- Base plate of a small field robot. Datum: middle of the front edge; x rearward, y right, mm.
- Below: four motor mounts, tenons 20 × 4 at x 80 and 255, y ±89.4. Gearboxes press up at y ±100.7. Tyres, 26 wide, start at y ±114.
- Above: post pins Ø4 at x 34 and 227, y ±84; wall tenons 20 × 3 at (120, 84) and (180, 84), and crosswise at (209.5, ±45); stay tenons 30 × 5 at (300, ±102.5); a driver's tray 46 × 84 lies at (109, −8).
- M3 screws: 37 square about (109, 4); (94, −28.5), (124, −43.5); 48 × 62 about (173, −14); (151, 45), (167, 45); radius 39 about (293, −22) at 105°, 225°, 345°.
- A Ø70 jar stands at (293, −22) and is pushed up from below.
- A probe 20 wide passes at x 187.5, y 37 to 49.
- Motor leads rise at x 100 and 200, y ±74.
- Load 22 N; soil and splashes. One a year.

Nearly everything on this plate is a position, so I cut it from one sheet in one pass: 4 mm plywood, by laser, then painted against splashes. At 340 × 220 mm it holds the rearmost screw and stays 4 mm clear of each tyre.

The tyres' middles are 254 mm apart, and the gearboxes, screwed to their mounts, pass that whole lever on to the plate. With 22 N in the middle between the wheels, the bending moment is 22 × 254 / 4 = 1,400 N mm. The section through the two large windows still has 270 mm of wood, so the stress is 1,400 / (270 × 4² / 6) = 1.9 MPa.

Mortises are 0.2 mm larger than their tenons. M3 holes are 3.4 mm and the lead holes 6 mm. The jar stands on the rim of a 50 mm window, through which a hand pushes it up. The probe's well is 24 × 24 mm, which leaves 2 mm in front, behind and on the right. There is also a 20 × 70 mm window at (109, −8) and a spare 6 mm hole near the front.

CAD program (build123d, mm):

```python
"""Lower deck."""

from collections import namedtuple
from build123d import *

WHITE_T = 5
RED_T = 3
DECK_T = 4
PLAY = 0.2  # of a mortise over its tenon; set the thicknesses above to the sheets at hand
TENON = 20  # usual length of a tenon
M3_HOLE = 3.4
PCB_T = 1.6
DECK_L = 340
DECK_W = 220
SPARE_HOLE, WIRE_HOLE_D = (18, -71), 6
JAR_WINDOW_D, TRAY_WINDOW = 50, (20, 70)  # the jar and the driver's tray cover them; the jar is pushed up through its own
POST_XS = (34, 227)
POST_Y = 84
SPIGOT_PIN = (4, 2.5)
SPIGOT_HOLE = (SPIGOT_PIN[0] + PLAY, SPIGOT_PIN[1] + PLAY)
REAR_WALL_X = 208
REAR_WALL_TENONS = (-45, 45)
SIDE_WALL_TENONS = (120, 180)
AXLE_XS = (70, 265)
GEARBOX_W = 18.6
GEARBOX_Y = (DECK_W - GEARBOX_W) / 2
MOUNT_Y = GEARBOX_Y - GEARBOX_W / 2 - DECK_T / 2
MOTOR_WIRE_XS, MOTOR_WIRE_Y = (100, 200), 74
Servo = namedtuple("Servo", "length width height mid tab_z seat tab_l holes boss_z spline_z spline_d teeth")
MINI = Servo(length=35.5, width=15, height=26, mid=10, tab_z=19.5, seat=21.5, tab_l=48, holes=(-11, 31),
             boss_z=29.5, spline_z=33, spline_d=5.9, teeth=25)  # the probe's
HORN_T = 1.5
PROBE_HORN_Z = MINI.spline_z + HORN_T
STAY_X = 300
STAY_TENON = 30
BOX_W = 200
JAR_AT = (293, -22)
JAR_D = 70
PEG_R, PEG_TURN = JAR_D / 2 + 4, 105  # three low pegs hold the jar; it is lifted forward over them and taken out to the side
PROBE_AXIS = (165, 103)
PROBE_MOUNT_Y = 58
GUIDE_X = 22.5
GUIDE_PLAY = 0.2
RACK_Z = PROBE_HORN_Z - MINI.seat + GUIDE_PLAY
RACK_T = 4
MOUNT_BOLTS = (-14, 2)
MOUNT_BOLT_Z = 13
PROBE_WELL = (24, 24)  # the rack's foot and the tips of the probe's screws pass through it
TRAY_AT = (109, -8)
DRIVER_AT = (109, 4)
DRIVER_HOLES = [(x, y) for x in (-18.5, 18.5) for y in (-18.5, 18.5)]
CONVERTER_AT = (109, -36)
CONVERTER_HOLES = [(-15, 7.5), (15, -7.5)]
RELAY_AT = (173, -14)
RELAY_HOLES = [(x, y) for x in (-24, 24) for y in (-31, 31)]
FROM_X = (Align.MIN, Align.CENTER)


def shifted(at, points):
    return [(at[0] + x, at[1] + y) for x, y in points]


BAY_BOLTS = shifted(DRIVER_AT, DRIVER_HOLES) + shifted(CONVERTER_AT, CONVERTER_HOLES)
RELAY_BOLTS = shifted(RELAY_AT, RELAY_HOLES)
POSTS = [(x, side * POST_Y) for x in POST_XS for side in (-1, 1)]
STAY_Y = (BOX_W + WHITE_T) / 2
PEGS = shifted(JAR_AT, [tuple(Vector(PEG_R, 0).rotate(Axis.Z, PEG_TURN + k * 120))[:2] for k in range(3)])
PROBE_BOLTS = [(PROBE_AXIS[0] + x, PROBE_MOUNT_Y - MOUNT_BOLT_Z) for x in MOUNT_BOLTS]

with BuildPart() as deck:
    with BuildSketch():
        Rectangle(DECK_L, DECK_W, align=FROM_X)
        with Locations([(x + way * TENON / 2, side * MOUNT_Y) for x, way in zip(AXLE_XS, (1, -1)) for side in (-1, 1)]):
            Rectangle(TENON + PLAY, DECK_T + PLAY, mode=Mode.SUBTRACT)
        with Locations((PROBE_AXIS[0] + GUIDE_X, PROBE_MOUNT_Y - RACK_Z - RACK_T - PCB_T)):
            RectangleRounded(*PROBE_WELL, 2, mode=Mode.SUBTRACT)
        with Locations([(x, POST_Y) for x in SIDE_WALL_TENONS]):
            Rectangle(TENON + PLAY, RED_T + PLAY, mode=Mode.SUBTRACT)
        with Locations([(REAR_WALL_X + RED_T / 2, y) for y in REAR_WALL_TENONS]):
            Rectangle(RED_T + PLAY, TENON + PLAY, mode=Mode.SUBTRACT)
        with Locations((STAY_X, -STAY_Y), (STAY_X, STAY_Y)):
            Rectangle(STAY_TENON + PLAY, WHITE_T + PLAY, mode=Mode.SUBTRACT)
        with Locations(SPARE_HOLE, *[(x, side * MOTOR_WIRE_Y) for x in MOTOR_WIRE_XS for side in (-1, 1)]):
            Circle(WIRE_HOLE_D / 2, mode=Mode.SUBTRACT)
        with Locations(POSTS):
            Circle(SPIGOT_HOLE[0] / 2, mode=Mode.SUBTRACT)
        with Locations(JAR_AT):
            Circle(JAR_WINDOW_D / 2, mode=Mode.SUBTRACT)
        with Locations(TRAY_AT):
            RectangleRounded(*TRAY_WINDOW, 3, mode=Mode.SUBTRACT)
        with Locations(BAY_BOLTS + RELAY_BOLTS + PROBE_BOLTS + PEGS):
            Circle(M3_HOLE / 2, mode=Mode.SUBTRACT)
    extrude(amount=DECK_T)

result = deck.part
```
